A servo motor's torque of up to 21.5 N m leaves through this part, at up to 3000 rpm, with 490 N across it at −27.5 and 196 N along it. Positions run back from the mounting face: the customer's hub sits on 22 h6 from −55 to −5 with an 8 × 7 × 42 key and an M5 end screw, an optional seal runs on 28 from −2 to 5, and a 30 × 62 × 16 bearing stands at 8. A 34 bore rotor core with a 3 × 1.3 inner key lies from 27 to 87 between two 1.5 rings, a 20 × 47 × 14 bearing at 97 with a 1.2 circlip behind it, and an encoder hub with a 10 bore and an M3 screw at 114; 20,000 a year.

Stresses are low. The side load bends the step at −5 with 490 × 22.5 = 11 N m, or 10.5 MPa on 22 mm. Peak torque gives 19 MPa on the 18 mm left under the keyway. C45 bar is strong enough, turned and then ground on its seats. It is too soft for the optional seal: at 3000 rpm the lip runs at 4.4 m/s on the 28 mm land, which calls for 55 HRC, and untreated C45 has only about 200 HB. That land must be induction hardened to 55 HRC before it is ground.

The largest diameter is a 37 mm collar, 1.5 mm wide. The front bearing comes against it from one side and the first ring and the core from the other. Behind it the diameters only fall, 34.08, 26, 20.01 and 9.98 mm, so every piece behind the collar goes on from the rear.

The core's seat is 0.08 mm over its bore for a press fit, and a 3.06 mm keyway, open to the rear, sets its angle. The step at the customer's end has a 1 mm root radius. The circlip's groove is 19 mm in diameter, right behind the rear bearing. Tapped centres at both ends serve the grinding and the screws.

The model, in FreeCAD:

```python
"""Shaft."""

import math
import FreeCAD as App
import Part
from FreeCAD import Vector

LEAD_IN = 0.5
TAP_DRILL = {2.5: 2.05, 3: 2.5, 4: 3.3, 5: 4.2, 6: 5}
PITCH = {2.5: 0.45, 3: 0.5, 4: 0.7, 5: 0.8, 6: 1}
STACK_Z, STACK_L = 27, 60
FRONT_BEARING, FRONT_BEARING_Z = (30, 62, 16), 8  # 6206: bore, outside, width
REAR_BEARING, REAR_BEARING_Z = (20, 47, 14), 97  # 6204
JOURNAL_GRIP = 0.01  # k5
CLIP_GROOVE_D = 19
CLIP_GROOVE_W = 1.3
SHAFT_D, SHAFT_OUT, SHAFT_USABLE = 22, 55, 50  # h6
SEAL_LAND_D, TIP_CHAMFER = 28, 1
KEY_W, KEY_H, KEY_L, KEY_FROM_TIP, KEYWAY_DEEP = 8, 7, 42, 3, 4  # DIN 6885 A
KEYWAY_W = KEY_W - 0.04  # 8 P9: 7.949 to 7.985
END_THREAD, END_TAP, END_CENTRE_D = 5, 12, 8
COLLAR_D, CORE_BORE, CORE_GRIP, REAR_SHOULDER_D = 37, 34, 0.08, 26  # the core's seat is to be knurled to this size; the model shows it smooth
STUB_D, STUB_Z, STUB_L, STUB_TAP, STUB_CENTRE_D = 10, 114, 5, 6.5, 4.5
CORE_KEY_W = 3
CORE_KEY_PLAY = 0.06
CORE_KEYWAY_DEEP = 1.5
RING_T = 1.5
DISC_HUB_PLAY = 0.02


def lean(depth, degrees):
    return depth * math.tan(math.radians(degrees))


def half_section(points):
    """A face through (radius, z) or (radius, z, fillet of a square corner), to be revolved about Z."""
    corners = [Vector(p[0], 0, p[1]) for p in points]
    edges, ends = [], []
    for i, p in enumerate(points):
        corner = corners[i]
        if len(p) == 3:
            back = (corners[i - 1] - corner).normalize() * p[2]
            ahead = (corners[(i + 1) % len(corners)] - corner).normalize() * p[2]
            ends.append((corner + back, corner + (back + ahead) * (1 - math.sqrt(0.5)), corner + ahead))
        else:
            ends.append((corner, None, corner))
    for i, (start, middle, stop) in enumerate(ends):
        if middle is not None:
            edges.append(Part.Arc(start, middle, stop).toShape())
        edges.append(Part.LineSegment(stop, ends[(i + 1) % len(ends)][0]).toShape())
    return Part.Face(Part.Wire(edges))


def revolved(points):
    return half_section(points).revolve(Vector(0, 0, 0), Vector(0, 0, 1), 360)


def drilled_depth(thread, depth):
    return round(depth + 1.7 * PITCH[thread], 1)


def tapped_hole(thread, depth):
    """A tapped hole that goes down from z = 0, with the drill's point."""
    core, floor = TAP_DRILL[thread] / 2, drilled_depth(thread, depth)
    return revolved([(0, -floor - lean(core, 20)), (core, -floor), (core, -depth), (thread / 2, -depth), (thread / 2, 0), (0, 0)])


def keyway(x, low, high, width):
    """A round-ended slot from x outwards; low and high are the centres of its ends."""
    r = width / 2
    edges = [
        Part.LineSegment(Vector(x, r, low), Vector(x, r, high)).toShape(),
        Part.Arc(Vector(x, r, high), Vector(x, 0, high + r), Vector(x, -r, high)).toShape(),
        Part.LineSegment(Vector(x, -r, high), Vector(x, -r, low)).toShape(),
        Part.Arc(Vector(x, -r, low), Vector(x, 0, low - r), Vector(x, r, low)).toShape(),
    ]
    return Part.Face(Part.Wire(edges)).extrude(Vector(KEY_H, 0, 0))


def shaft_steps():
    """(diameter, z where it ends) from the tip back."""
    return [(SHAFT_D, SHAFT_USABLE - SHAFT_OUT), (SEAL_LAND_D, FRONT_BEARING_Z - 1), (FRONT_BEARING[0] + JOURNAL_GRIP, FRONT_BEARING_Z + FRONT_BEARING[2]),
            (COLLAR_D, STACK_Z - RING_T), (CORE_BORE + CORE_GRIP, STACK_Z + STACK_L + RING_T + 1), (REAR_SHOULDER_D, REAR_BEARING_Z),
            (REAR_BEARING[0] + JOURNAL_GRIP, STUB_Z), (STUB_D - DISC_HUB_PLAY, STUB_Z + STUB_L)]


def shaft_profile():
    """(radius, z) or (radius, z, fillet) along the shaft, with a lead-in at each step."""
    steps, roots = shaft_steps(), {SHAFT_D: 1}
    points = [(SHAFT_D / 2 - TIP_CHAMFER, -SHAFT_OUT), (SHAFT_D / 2, TIP_CHAMFER - SHAFT_OUT)]
    for (d, z), (after, _) in zip(steps, steps[1:]):
        edge = 0.3 if COLLAR_D in (d, after) or abs(d - after) < 3 else LEAD_IN
        if after > d:
            points += [(d / 2, z, roots.get(d, 0.4)), (after / 2 - edge, z), (after / 2, z + edge)]
        else:
            points += [(d / 2, z - edge), (d / 2 - edge, z), (after / 2, z, roots.get(after, 0.4))]
    d, z = steps[-1]
    return points + [(d / 2, z - LEAD_IN), (d / 2 - LEAD_IN, z)]


KEY_Z = KEY_FROM_TIP + KEY_L / 2 - SHAFT_OUT
CORE_KEYWAY = (STACK_Z + 0.1, STACK_Z + STACK_L + RING_T + 2)  # centres of its ends
CLIP_Z = REAR_BEARING_Z + REAR_BEARING[2]
SHAFT_GROOVES = [(CLIP_GROOVE_D, CLIP_Z, CLIP_GROOVE_W), (CORE_BORE - 0.4, STACK_Z - RING_T, 0.5)]  # circlip; relief at the collar

end = STUB_Z + STUB_L
shaft = revolved([(0, -SHAFT_OUT), *shaft_profile(), (0, end)])
for d, z, width in SHAFT_GROOVES:
    shaft = shaft.cut(revolved([(d / 2, z), (COLLAR_D, z), (COLLAR_D, z + width), (d / 2, z + width)]))

# tapped centre holes after DIN 332 D, without its counterbore
tip_face = App.Placement(Vector(0, 0, -SHAFT_OUT), App.Rotation(Vector(1, 0, 0), 180))
rear_face = App.Placement(Vector(0, 0, end), App.Rotation())
for place, thread, depth, mouth in ((tip_face, END_THREAD, END_TAP, END_CENTRE_D), (rear_face, 3, STUB_TAP, STUB_CENTRE_D)):
    sink = lean(mouth / 2, 60)
    for tool in (tapped_hole(thread, depth), Part.makeCone(0, mouth / 2, sink, Vector(0, 0, -sink))):
        shaft = shaft.cut(tool.transformed(place.toMatrix()))

half_key = (KEY_L - KEYWAY_W) / 2
shaft = shaft.cut(keyway(SHAFT_D / 2 - KEYWAY_DEEP, KEY_Z - half_key, KEY_Z + half_key, KEYWAY_W))
# keyway of the rotor packs, open to the rear
shaft = shaft.cut(keyway(CORE_BORE / 2 - CORE_KEYWAY_DEEP, *CORE_KEYWAY, CORE_KEY_W + CORE_KEY_PLAY))

result = shaft.removeSplitter()
Part.show(result)
```
